A blind drive hangs on the wall by this part, which stays behind when the drive is taken off by hand. Lengths run from the drive's foot and depths from its back face inward: the back has a slot 36.6 mm wide and 2.8 mm deep, open at the foot and closed by a round head at 158 mm, with pairs of hooks 1.2 mm thick that leave 32.8 mm between them at 12 to 26, 56 to 70 and 100 to 114 mm, and on its floor a 12 mm wide rack of seven saw teeth, 1.3 mm high at 2.5 mm pitch, with steep faces toward the head from 3 to 18 mm. The heads of five of the drive's screws also stand 1.8 mm high on that floor, from 103 to 152 mm and within 14 mm of the centre line. The chain pulls the drive toward its head with 49 N, or 100 N in a tug; two 3 mm wall screws sit 62 mm apart on the centre line, the drive may stand up to 10 mm off the wall, and 100,000 are made a year.

The pull tries to draw the drive off, so the rack must hold one way and click the other. A tongue 14 mm wide, moulded in one piece with the bracket, carries a tooth that stands 1.1 mm deep in the rack. The pull acts about 5 mm above the tongue's root and presses the tooth further in. At 100 N the 2.8 mm thick root sees 500 / 18.3 = 27 MPa, which ABS takes.

The tongue runs at least 8 mm past the foot, where a thumb can press it toward the wall to free the drive. Its 52 mm length keeps that force low.

Lips 1.2 mm thick run behind the hooks with 0.2 mm of play, and taper at the head end to find the slot. The body is a channel 7 mm deep in all, so the wall screws' heads lie inside it. Its floor is 2 mm thick and the drive's own screw heads reach 1.6 mm into it, which leaves 7 - 2 - 1.6 = 3.4 mm for the heads of the wall screws; those of 3 mm screws are some 2 mm high. One screw hole is round and the other a 5.5 mm slot, for drilling errors. Core and cavity meet beside the tongue, so the mould needs no slides.

CAD program (CadQuery, mm):

```python
"""Bracket."""

import cadquery as cq

WALL = 1.6
DRAFT = 1  # outside
PLAY = 0.2  # between mouldings that slide
BACK, SLOT_W = 2.8, 36.6
HOOK_T = 1.2
RACK_END = 18
RACK_PITCH = 2.5
RACK_H = 1.3
RACK_W = 12
BRACKET_L, BRACKET_R, BRACKET_T, BRACKET_BLEND = 144, 4.5, 2, 1
BRACKET_TOP, STRIP, WALL_FACE = BACK - PLAY, -1.6, -4.4
BRACKET_W, STRIP_W, WALL_FACE_W = SLOT_W - 2 * PLAY, 32.3, 26.4
BRACKET_LIP_END, BRACKET_LIP_RUN, WALL_FACE_X = 124, 3.5, 10
WALL_HOLE, WALL_HOLE_X, WALL_SLOT_X, WALL_SLOT_L = 3.5, 118, 56, 5.5
TONGUE_ROOT, TONGUE_TIP, TONGUE_W, TONGUE_T, TONGUE_SLIT = 44, -8, 14, 2, 1
TONGUE_LINE = ((TONGUE_ROOT, WALL_FACE), (40.5, -2.4), (32.5, -1.4), (1, -0.8), (-2, BRACKET_TOP - TONGUE_T), (TONGUE_TIP, BRACKET_TOP - TONGUE_T))
TONGUE_TOP, TONGUE_ROOT_T, TONGUE_PAD = 1.2, 2.8, 6  # it thickens toward its root and runs out in a pad, so that it takes over 3 N to free
PAWL = 1.1


def level(z):
    return cq.Workplane("XY", origin=(0, 0, z))


def block(xs, ys, root, tip):
    """A rib or pocket from its root to its tip."""
    return (
        level(root)
        .center(sum(xs) / 2, sum(ys) / 2)
        .rect(abs(xs[1] - xs[0]), abs(ys[1] - ys[0]))
        .extrude(tip - root)
    )


def polygon(points, plane="XZ"):
    return cq.Workplane(plane).polyline(points).close()


plan = (
    cq.Sketch()
    .push([(BRACKET_L / 2, 0)])
    .rect(BRACKET_L, STRIP_W)
    .reset()
    .vertices(">X")
    .fillet(BRACKET_R)
)
bracket = (
    cq.Workplane(cq.Plane((0, 0, BRACKET_TOP), (1, 0, 0), (0, 0, -1)))
    .placeSketch(plan)
    .extrude(BRACKET_TOP - STRIP, taper=DRAFT)
)

# the step that carries the wall face
step = (
    block((0, BRACKET_L - 0.1), (0.1 - STRIP_W / 2, STRIP_W / 2 - 0.1), STRIP, WALL_FACE)
    .edges("|Z and >X")
    .fillet(BRACKET_R)
    .intersect(block((WALL_FACE_X, WALL_FACE_X + BRACKET_L), (-WALL_FACE_W / 2, WALL_FACE_W / 2), STRIP, WALL_FACE))
)
bracket = bracket.union(step).faces("<Z").edges("|X").fillet(BRACKET_BLEND)

lip = [(0.4, STRIP_W / 2 - 0.5), (0.4, BRACKET_W / 2 - 0.6), (1, BRACKET_W / 2), (BRACKET_LIP_END - BRACKET_LIP_RUN, BRACKET_W / 2), (BRACKET_LIP_END + 1, STRIP_W / 2 - 0.5)]
for side in (1, -1):
    bracket = bracket.union(
        level(BRACKET_TOP)
        .polyline([(x, side * y) for x, y in lip])
        .close()
        .extrude(-(BRACKET_TOP - HOOK_T - PLAY))
    )

# the channel, which leaves room for the wall screws' heads
bracket = bracket.cut(
    block((-1, BRACKET_L + 1), (WALL - STRIP_W / 2, STRIP_W / 2 - WALL), BRACKET_TOP, STRIP + WALL)
).cut(
    block((WALL_FACE_X + WALL, BRACKET_L + 1), (WALL - WALL_FACE_W / 2, WALL_FACE_W / 2 - WALL), STRIP + WALL, WALL_FACE + BRACKET_T)
)
bracket = bracket.cut(
    level(WALL_FACE).center(WALL_HOLE_X, 0).circle(WALL_HOLE / 2).extrude(BRACKET_T)
).cut(
    level(WALL_FACE).center(WALL_SLOT_X, 0).slot2D(WALL_SLOT_L, WALL_HOLE).extrude(BRACKET_T)
)

# the release tongue: pressing its tip toward the wall lifts its tooth out of the rack
bracket = bracket.cut(
    block((-1, TONGUE_ROOT), (-TONGUE_W / 2 - TONGUE_SLIT, TONGUE_W / 2 + TONGUE_SLIT), BRACKET_TOP, WALL_FACE)
)
(knee, under), waist = TONGUE_LINE[1], TONGUE_LINE[2][0]
top = [*[(x, z + TONGUE_T) for x, z in TONGUE_LINE[:2:-1]], (waist + 1, TONGUE_TOP), (knee, under + TONGUE_ROOT_T), (TONGUE_ROOT + 1, WALL_FACE + TONGUE_ROOT_T)]
pad = [(TONGUE_ROOT + TONGUE_PAD, WALL_FACE + BRACKET_T), (TONGUE_ROOT + TONGUE_PAD, WALL_FACE)]
bracket = bracket.union(polygon([*TONGUE_LINE, *top, *pad]).extrude(TONGUE_W / 2, both=True))
tip_round = (
    level(WALL_FACE)
    .center(TONGUE_TIP + TONGUE_W / 2, 0)
    .moveTo(0, TONGUE_W / 2)
    .threePointArc((-TONGUE_W / 2, 0), (0, -TONGUE_W / 2))
    .lineTo(-TONGUE_W, -TONGUE_W / 2)
    .lineTo(-TONGUE_W, TONGUE_W / 2)
    .close()
    .extrude(BACK - WALL_FACE)
)
bracket = bracket.cut(tip_round)
base, crest = TONGUE_TOP, BACK - RACK_H + PAWL
bracket = bracket.union(
    polygon([(RACK_END, base), (RACK_END, crest), (RACK_END + 0.4, crest), (RACK_END + RACK_PITCH, base)]).extrude(RACK_W / 2, both=True)
)

result = bracket
```
